Design the lower body of a twin-hulled bait boat weighing 3.5 kg laden, for weedy lakes; 4,000 are needed a year. Positions are from keel, centreline and mid-length. The deck, 410 x 265 mm, closes it at 108.4 mm height: its 1.2 mm tongue presses a 1.8 x 2.4 mm cord, and its 5.8 mm spigots take 23 screws of 2.9 mm, 7 mm inside its edge. Ten more stand in flutes round its hopper, 101 mm wide inside, from 37.5 mm forward to 141.5 aft, whose doors swing 52 mm down; a fishing line drops on the centreline behind it. Drive axes lie 88 mm to each side, 21 mm up. Motor mounts sit at 9 mm height, with screws 16 mm each side of the axis, 100.5 and 75.5 mm forward; 10 mm stern tubes leave 132 mm aft, ahead of 34 mm propellers. A release crank's 8 mm journal enters from below, 9.5 mm to starboard and 56 mm forward. It draws a 12 mm wide latch bolt, whose top is at 85.7 mm height, over a cover held from below by two 2.9 mm screws, 23.8 mm to starboard and 15.8 to port, 52 forward. Its servo's tabs lie at 105.3 mm height on two 2.2 mm screws, 18 mm to starboard and 10 to port, 56 forward. A weed guard hangs round each propeller on three 2.9 mm screws: two 20.5 mm each side of the axis, 139.3 mm aft, and one in line with it, 183.5 aft.

Everything must float, align and seal together, so both hulls and their bridges are one ABS injection moulding with 2.4 mm walls. Each hull is 55 mm wide at the keel and 64 mm at the top. That taper frees the mould. With 3.5 kg the hulls sink about 91 mm, which leaves 17 mm up to the joint.

The front bridge ties the hulls together at 82 mm height. The after bridge is split by a gap, 13.8 mm wide at its flange and 18.8 mm below, so the line falls clear. A 40 mm high step at each stern gives the propeller 2 mm above its tips.

Two low ridges on the flange form the cord's groove. The rim screws enter from below, sunk in round bosses webbed to the hull's side, with 0.4 mm of play all round because hull and deck shrink differently. Floor ribs stiffen the bottoms and are notched for tubes and leads; two pegs locate each motor mount. One slide, drawn aft, cores both stern tube seats.

The part in FreeCAD (millimetres):

```python
"""Hull."""

import math
import FreeCAD as App
import Part
from FreeCAD import Vector

LENGTH, BEAM = 410, 265
HULL_X = 88                        # centre of each hull
WALL = 2.4
COVE = WALL / 2                    # in the inside corners where two walls meet
LIP_Z = 106
ROOF_Z = 82
RIM_Z = 108.4
BRIDGE_Y = -100                    # front edge of the bridge on the centreline
HULL_INSET = 12.6
SCREW_INSET, SEAL_INSET = 7, 12.5  # from the deck's edge to the flange screws and the gasket
HOPPER_X = 50.5
HOPPER_FRONT = -37.5
HOPPER_BACK = 141.5
WELL_GAP, STUB_X = 5.4, 9.4        # to the hull's walls: from the hopper's inside, and from the centreline, where the line drops
WELL_X, WELL_FRONT, WELL_BACK = HOPPER_X + WELL_GAP, HOPPER_FRONT - WELL_GAP, HOPPER_BACK + WELL_GAP
RAMP_Z = (99, 80)                  # under the after bridge, front and back: it meets the water only with a full hopper, and then at a slant
GASKET = (1.8, 2.4)
HALF_FLOAT = BEAM / 2 - HULL_X
BOW = [(-35.3, -171.5, 115), (0, -220, 21.5), (35.3, -171.5, 115), (HALF_FLOAT, -113, 340)]
DECK_PLAN = [(41.4, BRIDGE_Y, 47), *((HULL_X + u, y, r) for u, y, r in BOW), (BEAM / 2, LENGTH / 2, 18)]
SHEER = [(-HALF_FLOAT, -113, 340), *BOW, (HALF_FLOAT, LENGTH / 2, 22), (-HALF_FLOAT, LENGTH / 2, 22)]
KEEL = [(-27.5, -95, 280), (-20.5, -152, 65), (0, -185, 11), (20.5, -152, 65), (27.5, -95, 280), (27.5, 186, 10), (-27.5, 186, 10)]
BRIDGE_PLAN = [(52.9, -87, 59), (63.5, -155, 0), (80, -155, 0), (80, WELL_FRONT, 0)]
SEAL_PLAN = [*DECK_PLAN, (STUB_X - HULL_INSET, LENGTH / 2, 18), (STUB_X - HULL_INSET, WELL_BACK - HULL_INSET, 18),
             (WELL_X - HULL_INSET, WELL_BACK - HULL_INSET, -5.5), (WELL_X - HULL_INSET, WELL_FRONT + HULL_INSET, -5.5)]
FLANGE_SCREWS = [(53, -137), (HULL_X, -200), (122, -137), *((126, y) for y in range(-75, 170, 60)), (108, 199), (63, 199), (18, 199)]
BOSS_Z, BOSS_D, SPIGOT_Z, BOSS_FLOOR = 100.8, 8.4, 105, 1.7
SPIGOT_D, SCREW_D, SCREW_HEAD, SHELL_PLAY = 5.8, 2.9, 5.5, 0.4  # the play, all round each spigot and screw, lets the two shells shrink differently
FLANGE_INSET, UNDER_RIM_Z = WALL + SHELL_PLAY + 0.05, LIP_Z + 0.1  # the hull's flange, inside the deck's lip
HOPPER_MID, HOPPER_PITCH, END_SCREW_X, SCREW_OFF = (HOPPER_FRONT + HOPPER_BACK) / 2, 60, 25, 0.3
HOPPER_SCREWS = [(END_SCREW_X, HOPPER_FRONT + SCREW_OFF), *((HOPPER_X - SCREW_OFF, HOPPER_MID + k * HOPPER_PITCH) for k in (-1, 0, 1)), (END_SCREW_X, HOPPER_BACK - SCREW_OFF)]
EAR_Z = RIM_Z - 2.2
EAR_FOOT = 102
PILOT, SMALL_PILOT = 2.3, 1.7      # for 2.9 and 2.2 mm thread-forming screws
BOLT_HALF = 6
BOLT_TOP = 85.7
POCKET, POCKET_Z = (-19, 11, -79), 89
CRANK = (-9.5, -56)
JOURNAL_D = 8
GLAND_D = 10.45
GLAND_L = 2
SERVO_Z, SERVO_MID, SERVO_HOLES, SERVO_TABS = 97, 5.5, 14, 8.3
COVER_SCREWS = [(-23.8, -52), (15.8, -52)]
SHAFT_Z, MOTOR_Y, STEP_Y, STEP_Z = 21, -108, 132, 40
TUBE_D = 10
MOUNT_Z = 9
MOUNT_BASE = 2.2
MOTOR_D = 27.7
MOUNT_SCREWS, MOUNT_PEGS = [(u, MOTOR_Y + y) for u in (-16, 16) for y in (7.5, 32.5)], [(u, MOTOR_Y + 17) for u in (-16, 16)]
FLOOR_RIBS, RIB_Z, CRADLE_Y = (-59, -5, 50), 23, MOTOR_Y - 28
GUARD_END = 178
INLET_Y = STEP_Y + 2
INLET_W = 10.5
GUARD_SCREWS = [(-20.5, INLET_Y + INLET_W / 2), (20.5, INLET_Y + INLET_W / 2), (0, GUARD_END + 5.5)]
LEAD_SLOT, LEAD_XS, LEAD_Z = 3.3, (70, 76, 106), 18   # the hull's leads lie in slots of the floor ribs
FORK_X, FORK_Y, FORK_Z = 30, -72, 93.5                # and cross the bridge in two forks

ORIGIN, X_AXIS, Z_AXIS = Vector(0, 0, 0), Vector(1, 0, 0), Vector(0, 0, 1)


def both_sides(half):
    return [*half, *((-x, y, r) for x, y, r in reversed(half))]


def moved(plan, dx=0, dy=0):
    return [(x + dx, y + dy, r) for x, y, r in plan]


def oblong(x0, x1, y0, y1, r=0):
    return [(x0, y0, r), (x1, y0, r), (x1, y1, r), (x0, y1, r)]


def outline(plan, inset=0, z=0):
    """A plan as a wire of lines and arcs, set in by inset."""
    corners = []
    for k, (x, y, r) in enumerate(plan):
        here = Vector(x, y, z)
        come = (here - Vector(*plan[k - 1][:2], z)).normalize()
        go = (Vector(*plan[(k + 1) % len(plan)][:2], z) - here).normalize()
        turn = math.atan2(come.cross(go).z, come.dot(go))
        inward = Vector(-come.y - go.y, come.x + go.x, 0).normalize()
        here = here + inward * (inset / math.cos(turn / 2))
        radius = max(r - math.copysign(1, turn) * inset, 0.4) if r else 0
        reach, sag = radius * abs(math.tan(turn / 2)), math.copysign(radius / math.cos(turn / 2) - radius, turn)
        corners.append((here - come * reach, here + inward * sag, here + go * reach))
    edges = []
    for (a, m, b), after in zip(corners, corners[1:] + corners[:1]):
        if (a - b).Length > 1e-6:
            edges.append(Part.Arc(a, m, b).toShape())
        edges.append(Part.makeLine(b, after[0]))
    return Part.Wire(edges)


def slab(plan, z0, z1, draft=0, inset=0):
    """A plan raised from z0 to z1, narrowing towards z1 by the draft."""
    if not draft:
        return Part.Face(outline(plan, inset, z0)).extrude(Vector(0, 0, z1 - z0))
    return Part.makeLoft([outline(plan, inset, z0), outline(plan, inset + abs(z1 - z0) * math.tan(math.radians(draft)), z1)], True, True)


def block(x0, x1, y0, y1, z0, z1, draft=0, r=0):
    return slab(oblong(min(x0, x1), max(x0, x1), min(y0, y1), max(y0, y1), r), z0, z1, draft)


def peg(start, end, d, draft=0):
    """A round of diameter d at start, narrowing towards end by the draft."""
    way = Vector(*end) - Vector(*start)
    if not draft:
        return Part.makeCylinder(d / 2, way.Length, Vector(*start), way)
    return Part.makeCone(d / 2, d / 2 - way.Length * math.tan(math.radians(draft)), way.Length, Vector(*start), way)


def post(x, y, z0, z1, d, draft=0):
    return peg((x, y, z0), (x, y, z1), d, draft)


def turned(*points):
    """A section (r, z) revolved about z."""
    section = [Vector(r, 0, z) for r, z in points]
    return Part.Face(Part.makePolygon(section + section[:1])).revolve(ORIGIN, Z_AXIS, 360)


def eased(solid, end, radius):
    """The solid with the edges of its lowest (0) or highest (-1) face rounded."""
    return solid.makeFillet(radius, sorted(solid.Faces, key=lambda f: f.CenterOfMass.z)[end].Edges)


def joined(first, *others):
    return first.fuse(list(others)).removeSplitter()


def coved(shape, *points, radius=COVE):
    """The solid with the edge nearest to each point rounded, as far as that edge runs on smoothly."""
    solid = shape.Solids[0]
    return solid.makeFillet(radius, [min(solid.Edges, key=lambda e: e.distToShape(Part.Vertex(*p))[0]) for p in points])


def rooted(solid, plate, z, radius=COVE):
    """The two as one, with a cove all round where the solid leaves the plate's face at z."""
    both = joined(solid, plate).Solids[0]
    face = max((f for f in both.Faces if isinstance(f.Surface, Part.Plane) and abs(f.CenterOfMass.z - z) < 0.01), key=lambda f: f.Area)
    outer = face.OuterWire
    return both.makeFillet(radius, [e for w in face.Wires if not w.isSame(outer) for e in w.Edges])


def across(side, x0, x1, inset=0):
    """A side view (y, z, corner radius) drawn out from x0 to x1."""
    return slab(side, x0, x1, 0, inset).rotated(ORIGIN, Vector(1, 1, 1), 120)


def boss(x, y, top, root, d):
    """A screw boss of diameter d at its free end."""
    return post(x, y, top, root, d, -0.6)


def twin(shape):
    return shape.mirror(ORIGIN, X_AXIS)


def hopper_screws():
    return [(side * x, y) for side in (1, -1) for x, y in HOPPER_SCREWS]


def seal_line(half, z0, z1, draft=0, off=0):
    """A band that follows the gasket round the boat."""
    plan = both_sides(SEAL_PLAN)
    return slab(plan, z0, z1, -draft, SEAL_INSET + off - half).cut(slab(plan, z0, z1, draft, SEAL_INSET + off + half))


def nearest(line, x, y):
    return line.distToShape(Part.Vertex(x, y, 0))[1][0][0]


def flange_screws():
    """The port screws, and the one on the centreline."""
    line = outline(both_sides(DECK_PLAN), SCREW_INSET)
    spots = [nearest(line, x, y) for x, y in FLANGE_SCREWS]
    return [(p.x, p.y) for p in spots] + [(0, BRIDGE_Y + SCREW_INSET)]


def float_form(depth):
    """The port hull."""
    body = Part.makeLoft([outline(moved(KEEL, HULL_X), depth, depth), outline(moved(SHEER, HULL_X), HULL_INSET + depth, RIM_Z)], True, True)
    return eased(body, 0, 7 - depth)


def propeller_step(grow=0):
    return across([(STEP_Y - 1.8, -5, 0), (220, -5, 0), (220, STEP_Z, 0), (STEP_Y, STEP_Z, 1.5)], 40, 140, -grow)


def latch_pocket(depth):
    return block(POCKET[0] - depth, POCKET[1] + depth, POCKET[2] - depth, HOPPER_FRONT + 6, ROOF_Z - 1, POCKET_Z + depth, 2, 2 + depth)


def bridge_form(depth):
    bridge = slab(both_sides(BRIDGE_PLAN), RIM_Z, ROOF_Z + depth, 3, depth)
    floor = min(bridge.Faces, key=lambda f: f.CenterOfMass.z)
    return bridge.makeFillet(5 - depth, [e for e in floor.Edges if -150 < e.CenterOfMass.y < -80 and abs(e.CenterOfMass.x) < 70])


def stub_form(depth):
    """The port half of the after bridge."""
    transom = LENGTH / 2 - HULL_INSET - 1.5
    slope = math.degrees(math.atan2(RAMP_Z[0] - RAMP_Z[1], transom - WELL_BACK))
    ramp = block(0, 90, -30, 80, depth, 50).rotated(ORIGIN, X_AXIS, -slope).translated(Vector(0, WELL_BACK, RAMP_Z[0]))
    stub = slab(oblong(STUB_X, 80, WELL_BACK, transom, 7), RIM_Z, 70, 2, depth).common(ramp).Solids[0]
    return eased(stub, 0, 4 - depth)


def hull_form(depth):
    """Both hulls, the bridge with its latch pocket, and the two halves of the after bridge."""
    port = joined(float_form(depth).cut(propeller_step(depth)), stub_form(depth))
    return joined(bridge_form(depth).cut(latch_pocket(depth)), port, twin(port))


def hull_skin():
    """Its outside, coved under the flange, along the tunnel's roof and in the latch pocket."""
    flange = slab(both_sides(DECK_PLAN), UNDER_RIM_Z, RIM_Z, 0, FLANGE_INSET).cut([
        block(-WELL_X + 2.5, WELL_X - 2.5, WELL_FRONT + 2.5, WELL_BACK - 2.5, 100, 112, 0, 4), block(-STUB_X + 2.5, STUB_X - 2.5, 130, 220, 100, 112)])
    band = block(-140, 140, -210, 210, LIP_Z - WALL, RIM_Z)
    bridge, *port = (rooted(form.common(band), flange, UNDER_RIM_Z) for form in (bridge_form(0.05), float_form(0.05), stub_form(0.05)))
    corners = [(WELL_X, WELL_FRONT - 20, ROOF_Z), (WELL_X, WELL_FRONT, ROOF_Z + 10), (WELL_X, WELL_BACK + 20, sum(RAMP_Z) / 2)]
    body = coved(hull_form(0), (POCKET[1], CRANK[1], POCKET_Z), *((side * x, y, z) for side in (1, -1) for x, y, z in corners))
    return joined(body, bridge, *port, *map(twin, port))


def hull_room():
    """Its inside, coved round the steps, the latch pocket and the bridge's after wall."""
    floor = ROOF_Z + WALL
    pocket = rooted(latch_pocket(WALL), block(-40, 40, -95, -20, ROOF_Z - 2, floor), floor)
    bridge = coved(bridge_form(WALL), (0, WELL_FRONT - WALL, floor)).cut(pocket)
    port = joined(coved(float_form(WALL).cut(propeller_step(WALL)), (HULL_X, STEP_Y - WALL, WALL)), stub_form(WALL))
    return joined(bridge, port, twin(port))


def all_flange_screws():
    port = flange_screws()
    return port + [(-x, y) for x, y in port if x]


def each_hull(points):
    return [(side * HULL_X + u, y) for side in (-1, 1) for u, y in points]


def servo_posts():
    return [(CRANK[0] + SERVO_MID + x, CRANK[1]) for x in (-SERVO_HOLES, SERVO_HOLES)]


def tube_way(side, stop):
    """The stern tube's seat in the step."""
    return peg((side * HULL_X, STEP_Y - 6, SHAFT_Z), (side * HULL_X, stop, SHAFT_Z), TUBE_D + 0.2)


def flange_boss(x, y):
    """Its screw is sunk in it, and a web ties it to the hull's side."""
    inward = nearest(outline(both_sides(DECK_PLAN), HULL_INSET), x, y) - Vector(x, y, 0)
    web = block(2, 9, -0.8, 0.8, LIP_Z + 0.5, BOSS_Z + 1, 1).rotated(ORIGIN, Z_AXIS, math.degrees(math.atan2(inward.y, inward.x)))
    return joined(eased(post(0, 0, LIP_Z + 0.5, BOSS_Z, BOSS_D, 1), 0, 0.5), web).translated(Vector(x, y, 0))


def crank_gland():
    """The crank's bore and the O-ring's seat, each with its lead-in."""
    seat, bore = GLAND_D / 2, JOURNAL_D / 2 + 0.125
    gland = turned((0, -1), (seat + 0.2, -1), (seat + 0.2, 0), (seat, 0.45), (seat, GLAND_L), (bore + 0.15, GLAND_L), (bore, GLAND_L + 0.4), (bore, 7), (0, 7))
    return gland.translated(Vector(*CRANK, POCKET_Z))


def ear(x, y):
    """It stands out from the hull's wall into a flute of the hopper."""
    to_wall = math.copysign(90, y) if abs(x) == END_SCREW_X else 90 - math.copysign(90, x)
    lug = joined(post(0, 0, RIM_Z, EAR_FOOT, BOSS_D, 1), block(1, 7, -2.8, 2.8, RIM_Z, EAR_FOOT, 1))
    return lug.rotated(ORIGIN, Z_AXIS, to_wall).translated(Vector(x, y, 0))


def floor_rib(side, y):
    """Notched for the stern tube; its slots hold the leads."""
    rib = block(side * (HULL_X - 35), side * (HULL_X + 35), y - 0.55, y + 0.55, RIB_Z, 1, -0.6)
    gaps = [(HULL_X, TUBE_D + 3, SHAFT_Z), *((x, LEAD_SLOT, LEAD_Z) for x in LEAD_XS)]
    return rib.cut([block(side * x - w / 2, side * x + w / 2, y - 2, y + 2, z - w / 2, RIB_Z + 1, -0.5) for x, w, z in gaps])


def make_hull():
    inside, hole, sunk = hull_form(WALL / 2), SCREW_D + 2 * SHELL_PLAY, SCREW_HEAD + 2 * SHELL_PLAY
    hull = joined(hull_skin(), *(flange_boss(x, y) for x, y in all_flange_screws()))
    hull = hull.cut(hull_room())
    hull = joined(hull, *(seal_line(0.5, RIM_Z, RIM_Z + GASKET[1], 0, off) for off in (-1.6, 1.6)))  # the gasket's groove
    hull = joined(hull, *(ear(x, y) for x, y in hopper_screws()))
    # floor ribs, and one under each motor; a seat for each stern tube; the rib that keeps the bolt down; forks for the leads
    parts = [floor_rib(side, y).common(inside) for side in (-1, 1) for y in FLOOR_RIBS]
    parts += [block(x - 35, x + 35, y - 0.65, y + 0.65, SHAFT_Z - MOTOR_D / 2 - 0.05, 1, -1).common(inside) for x, y in each_hull([(0, CRADLE_Y)])]
    parts += [block(x - 9, x + 9, STEP_Y - 5.2, STEP_Y - 2.6, 1.5, SHAFT_Z + 9, 0.5) for x in (-HULL_X, HULL_X)]
    parts.append(block(0.5 - BOLT_HALF, BOLT_HALF - 0.5, WELL_FRONT - 3.4, WELL_FRONT - 1.4, POCKET_Z + 1, BOLT_TOP + 0.25, 1))
    parts += [block(x - 3, x + 3, FORK_Y + end * LEAD_SLOT / 2, FORK_Y + end * (LEAD_SLOT / 2 + 1.2), FORK_Z + 7, ROOF_Z + 1, -0.5) for x in (-FORK_X, FORK_X) for end in (-1, 1)]
    hull = joined(hull, *parts)
    # bosses for mounts, guards, latch cover, crank and servo; the pegs that locate the mounts
    parts = [boss(x, y, MOUNT_Z, 1.5, 6.2) for x, y in each_hull(MOUNT_SCREWS)]
    parts += [eased(post(x, y, MOUNT_Z + MOUNT_BASE + 1, 1.5, 2.9, -0.5), -1, 0.8) for x, y in each_hull(MOUNT_PEGS)]
    parts += [boss(x, y, STEP_Z + 8.5, STEP_Z + 1, 6) for x, y in each_hull(GUARD_SCREWS)]
    parts += [boss(x, y, ROOF_Z + 8.5, ROOF_Z + 1, 6) for x, y in COVER_SCREWS]
    parts += [post(*CRANK, POCKET_Z + 1, POCKET_Z + 5.5, 13.6, 1), *(boss(x, y, SERVO_Z + SERVO_TABS, POCKET_Z + 1, 4.6) for x, y in servo_posts())]
    hull = joined(hull, *parts)
    holes = [h for x, y in all_flange_screws() for h in (post(x, y, SPIGOT_Z, RIM_Z + 0.1, SPIGOT_D + 2 * SHELL_PLAY, -0.5), post(x, y, BOSS_Z, RIM_Z, hole), post(x, y, SPIGOT_Z - BOSS_FLOOR, BOSS_Z - 1, sunk))]
    holes += [h for x, y in hopper_screws() for h in (post(x, y, BOSS_Z, RIM_Z, hole), post(x, y, EAR_Z, BOSS_Z - 1, sunk, -0.5))]
    holes += [post(x, y, 1.7, MOUNT_Z, PILOT) for x, y in each_hull(MOUNT_SCREWS)]
    holes += [post(x, y, STEP_Z, STEP_Z + 6.9, PILOT) for x, y in each_hull(GUARD_SCREWS)]
    holes += [post(x, y, ROOF_Z, ROOF_Z + 6.9, PILOT) for x, y in COVER_SCREWS]
    holes += [post(x, y, SERVO_Z + SERVO_TABS - 8, SERVO_Z + SERVO_TABS, SMALL_PILOT) for x, y in servo_posts()]
    return hull.cut([*holes, crank_gland(), *(tube_way(side, STEP_Y + 2) for side in (-1, 1))]).removeSplitter()


result = make_hull()
Part.show(result)
```
